Between a toy robot's right shoulder and its claw sits a rigid arm, bent at a right angle: down from the shoulder, then forward. Measure from the shoulder's pivot: outward, forward, up.

Above, the arm ends in the shoulder guard. A round socket of 8.0 mm is centred 6.5 outward and runs from 10.1 to 5.8 below the pivot. From its top a slot goes on up for at least 4 mm; it spans 1.4 to 7.3 outward and is 3.6 mm wide from front to back. Both taper upward, the socket to 7.8 mm and the slot to 3.4. Toward the body the socket is open: it has no wall within 3.6 outward, and from 3.7 to 5.3 outward the wall's lower edge slopes from 7.6 to 10.1 below the pivot.

In front, the claw brings a 4.2 mm square key, 3.8 long, with corners of 0.9 mm. Its axis is 6.5 outward and 18.1 below, and the claw's shoulder stops 9.7 forward.

Body and foot reach out to about 1 mm beside the arm. A child pulls the claw outward, 15.9 forward of the pivot; the shoulder gives at about 20 N, and the arm must outlast it. Both joints are permanent. We build 100,000 a year.

Nothing moves at the elbow, so upper arm, elbow and forearm are one ABS moulding, parted along the middle. A slide forms the wrist socket.

The upper arm is 7.7 mm round and sits 4.3 mm deep in the guard's bore. A 3.2 mm square key on its end, set 1 mm inward, enters the slot and fixes the angle. The key is too thin to carry the twist alone, so glue round the arm takes it: 20 N × 15.9 mm over 74 mm² at 3.85 mm radius is 1.1 MPa. A full ring would give 104 mm², but the socket's open side costs 30. Well-glued ABS bears several times that stress.

The elbow is a 9.2 mm drum. The forearm is 8.4 mm round with flats 7.2 mm apart. Its wrist socket is 4.5 mm square and 4.3 mm deep, which leaves 0.15 mm for glue on each side of the claw's key.

Solid, these sections would sink as they cool. I core the elbow with a 5.3 mm hole and the upper arm with a pocket, both from the inner side, where the body hides them.

The model, in CadQuery:

```python
"""Right arm, about the shoulder's pivot: outward is -x, forward -y, up z. It is drawn as a left arm, with outward at +x, and mirrored."""

import cadquery as cq

DRAFT = 1
PLAY = 0.1
FAR = 40  # past any piece
ARM_X, ARM_D, ARM_TOP, ELBOW_Z, ELBOW_D, ELBOW_WIDE, ELBOW_HOLE_D = 6.5, 7.7, -5.8, -18.1, 9.2, 9.2, 5.3
WRIST_Y, FOREARM_D, FOREARM_WIDE = -9.7, 8.4, 7.2
TENON, WRIST_KEY, TENON_LONG, ARM_POCKET = 3.2, 4.2, 3.8, 1.6  # square keys for guard and claw, and the coring of the upper arm


def rect(width, height, r):
    return cq.Sketch().rect(width, height).vertices().fillet(r)


def arm_pocket(x0, x1):
    low, high = ELBOW_Z + ELBOW_D / 2 + 0.4, ARM_TOP - 1.3
    return (
        cq.Workplane("YZ", origin=(x0, 0, (low + high) / 2))
        .placeSketch(rect(3.8, high - low, 0.6))
        .extrude(x1 - x0, taper=DRAFT)
    )


def wrist_key(grow=0):
    key = WRIST_KEY + 2 * grow
    return (
        cq.Workplane("ZX", origin=(ARM_X, WRIST_Y, ELBOW_Z))
        .placeSketch(rect(key, key, 0.9 + grow))
        .extrude(TENON_LONG + 0.5, taper=0.6)
    )


def make_elbow(inner, outer, r, hole):
    return (
        cq.Workplane("XY", origin=(0, 0, ELBOW_Z))
        .polyline([
            (inner, 0), (inner, r - 0.1), (ARM_X, r), (outer, r - 0.1),
            (outer, hole + 0.1), (outer - 1, hole - 0.1), (outer - 1, 0),
        ])
        .close()
        .revolve(360, (0, 0, 0), (1, 0, 0))
        .edges("%CIRCLE").filter(lambda e: e.radius() < hole + 0.2).fillet(0.3)
        .faces("<X").edges().fillet(0.3)
        .faces(">X").edges(cq.selectors.RadiusNthSelector(-1)).fillet(0.5)
    )


def make_left_arm():
    """Upper arm, elbow and forearm in one, cored from the inner side."""
    inner, outer, r, hole = ARM_X - ELBOW_WIDE / 2, ARM_X + ELBOW_WIDE / 2, ELBOW_D / 2, ELBOW_HOLE_D / 2
    upper_arm = cq.Workplane("XY", origin=(ARM_X, 0, ELBOW_Z)).circle(ARM_D / 2).extrude(ARM_TOP - ELBOW_Z)
    forearm = (
        cq.Workplane("XZ", origin=(ARM_X, 0, ELBOW_Z))
        .circle(FOREARM_D / 2)
        .extrude(-WRIST_Y)
        .faces("<Y").edges().fillet(0.7)
        .intersect(cq.Workplane("XY", origin=(ARM_X, 0, ELBOW_Z)).box(FOREARM_WIDE, FAR, FAR))  # flat on both sides
    )
    elbow_room = cq.Workplane("YZ", origin=(ARM_X, 0, ELBOW_Z)).circle((ELBOW_HOLE_D + 1) / 2).extrude(outer - ARM_X)
    elbow_hole = cq.Workplane("YZ", origin=(inner, 0, ELBOW_Z)).circle(hole).extrude(outer - 2.6 - inner, taper=DRAFT)
    tenon = cq.Workplane("XY", origin=(ARM_X - 1, 0, ARM_TOP)).rect(TENON, TENON).extrude(TENON_LONG)
    return (
        upper_arm
        .union(forearm)
        .cut(elbow_room)
        .union(make_elbow(inner, outer, r, hole))
        .cut(elbow_hole)
        .cut(arm_pocket(inner, ARM_X + ARM_POCKET))
        .union(tenon)
        .cut(wrist_key(1.5 * PLAY))
    )


result = make_left_arm().mirror("YZ")
```
